A rack drive's motor plate slides a few millimetres to set the pinion's mesh. This part holds the M8 × 40 bolt that pushes it.

Datum: middle of the plate's rear edge, on the slide's flat top; x away from the plate.
- The plate is 15 mm thick, and its edge is the bolt's target.
- The slide has two M8 threads at x 20, y ±20, which take screws 15 mm deep.
- On one drive a wall stands at x 63, and a spanner must still reach the bolt's head.
- The bolt needs a lock nut.
- Four clamping screws hold the plate once it is set. Should they slip, the mesh pushes back with about 5.5 kN.

36 a year, in oily dust.

Nothing here needs more than a piece of bright square bar, 20 × 20 mm in S235, sawn 60 mm long, drilled, tapped and blackened.

The M8 jack thread crosses the bar at half height, 10 mm up, so the bolt's whole end, from 6 to 14 mm up, meets the 15 mm plate. It has the full 20 mm of thread. The bar lies from x 10 to x 30; with a thin lock nut behind it, the bolt's head ends at about x 45, 18 mm from the wall.

Two 9 mm holes, 40 mm apart, take the holding screws on either side of the jack thread. If the clamps slip, 5.5 kN acts 10 mm up and the screws resist 10 mm from the block's outer edge, so each pulls 2.75 kN. That is well within an M8.

The same 5.5 kN also pushes the block along the slide, and friction alone won't hold it. Two 8.8 screws clamp with about 34 kN, which grips to some 4 kN in oil, and the 9 mm holes would let the block slide by up to 1 mm. So fit it with the plate clamped and the two screws only finger-tight: turn the jack bolt until the block backs against the screws, then tighten them. Each then takes 2.75 kN in shear, about 75 N/mm², and the block can't give way.

The part in build123d (millimetres):

```python
"""Jack block. The origin is the middle of its underside, 20 mm from the plate's edge."""

from build123d import *

RIGHT = (1, 0, 0)
REAR = (0, 1, 0)
UP = (0, 0, 1)
CLEAR = {3: 3.4, 4: 4.5, 5: 5.5, 6: 6.6, 8: 9, 10: 11, 12: 13.5, 16: 17.5}  # ISO 273 medium
JACK_BLOCK = (20, 60, 20)
JACK_PITCH = 40


def at(x=0, y=0, z=0, up=UP, along=None):
    """A place whose own z points along up and whose own x points along along."""
    return Location(Plane((x, y, z), x_dir=along or (REAR if abs(up[0]) == 1 else RIGHT), z_dir=up))


def row(count, pitch, middle=0):
    return [middle + (k - (count - 1) / 2) * pitch for k in range(count)]


def holes(d, depth, mouths, face=UP):
    """Holes that start at mouths, on a face that looks along face."""
    with Locations(*[at(*m, up=face) for m in mouths]):
        Cylinder(d / 2, depth, align=(Align.CENTER, Align.CENTER, Align.MAX), mode=Mode.SUBTRACT)


def rectangle(w, h, r=0, x=0, y=0):
    with BuildSketch(mode=Mode.PRIVATE) as sketch:
        with Locations((x, y)):
            RectangleRounded(w, h, r) if r else Rectangle(w, h)
    return sketch.sketch


with BuildPart() as part:
    w, length, h = JACK_BLOCK
    extrude(rectangle(w, length), h)
    holes(8, w, [(w / 2, 0, h / 2)], RIGHT)
    holes(CLEAR[8], h, [(0, y, h) for y in row(2, JACK_PITCH)])

result = part.part
```
